When a 200 A connector is pulled off live, an arc forms as its 12.7 mm copper pin leaves the bushing's fingers, and this part, next to the pin's end, has to help put it out; it also guides the pin into the bushing on closing. The copper's end face is 12.3 mm across inside its chamfer and has a 6.5 mm bore. Measured from that face, an insulating rod 6.35 mm across, glued into the bore, stands out 46 mm, with a 3 mm cross hole at 20 mm, and the bushing's bore is clear for 60 mm. A misaligned push can bring 890 N on the tip. Each connector carries one, so 100,000 are made a year.

The arc has to burn in a narrow gap beside a material that gives off cooling gas. Acetal with a melamine filler does that, and it injects straight over the rod, with no gluing or fitting.

The body is 12.6 mm across, 0.1 mm under the copper, so it keeps the gap narrow and, if centred, doesn't stand proud of the pin where the fingers slide over. That leaves 0.05 mm a side, and the rod can sit 0.075 mm off centre in its bore, so it must be held central while the glue sets. It is 50 mm long, within the 60 mm that is clear, and covers the rod's end by 4 mm.

The wall round the rod is 3.1 mm and nearly even, which limits sinks. Plastic fills the rod's cross hole and keys the part against pulling off.

The last 7 mm narrows to a rounded 9 mm tip that finds the bore. The back face rests on the copper's end, so an 890 N push is carried by about 86 mm², at about 10 MPa.

The part in OpenSCAD (millimetres):

```openscad
// Arc follower. It gives off the gas that puts out the arc, and is keyed through the core.

$fn = 96;

CORE_D = 6.35;
CORE_SEAT = 20;
CORE_OUT = 46;
PIN_D = 2.5;
PIN_BACK = 13.5;
KEY_D = 3;
KEY_AT = 20;
// The copper pin is packed loose, with this part on it; once it is fitted, this part stands out of the connector's mouth.
FOLLOWER_D = 12.6;
FOLLOWER_LONG = 50;
FOLLOWER_NOSE = 7;
FOLLOWER_TIP_D = 9;
TIP_R = 2;
SHOULDER_R = 5;

function arc(centre, r, from, to, steps = 24) =
    [for (i = [0:steps])
        let (a = from + (to - from) * i / steps)
        centre + r * [cos(a), sin(a)]];

// A round solid about the x axis, from points (along, radius).
module revolved(outline) {
    rotate([0, 90, 0])
        rotate_extrude()
            polygon([for (p = outline) [p[1], p[0]]]);
}

module core_blank() {
    translate([-CORE_OUT, 0, 0])
        rotate([0, 90, 0])
            cylinder(d = CORE_D, h = CORE_OUT + CORE_SEAT);
}

module core() {
    difference() {
        core_blank();
        for (hole = [[PIN_D, PIN_BACK], [KEY_D, -KEY_AT]])
            translate([hole[1], 0, 0])
                cylinder(d = hole[0], h = 2 * CORE_D, center = true);
    }
}

module follower_body(d = FOLLOWER_D) {
    slope = atan2((d - FOLLOWER_TIP_D) / 2, FOLLOWER_NOSE);
    // from each sharp corner to where its fillet starts
    tip_run = TIP_R * tan((90 - slope) / 2);
    shoulder_run = SHOULDER_R * tan(slope / 2);

    revolved(concat(
        [[-FOLLOWER_LONG, 0]],
        arc([-FOLLOWER_LONG + TIP_R, FOLLOWER_TIP_D / 2 - tip_run],
            TIP_R, 180, 90 + slope),
        arc([FOLLOWER_NOSE - FOLLOWER_LONG + shoulder_run, d / 2 - SHOULDER_R],
            SHOULDER_R, 90 + slope, 90),
        [[0, d / 2], [0, 0]]
    ));
}

// The key is left standing across the bore.
difference() {
    follower_body();
    core();
}
```
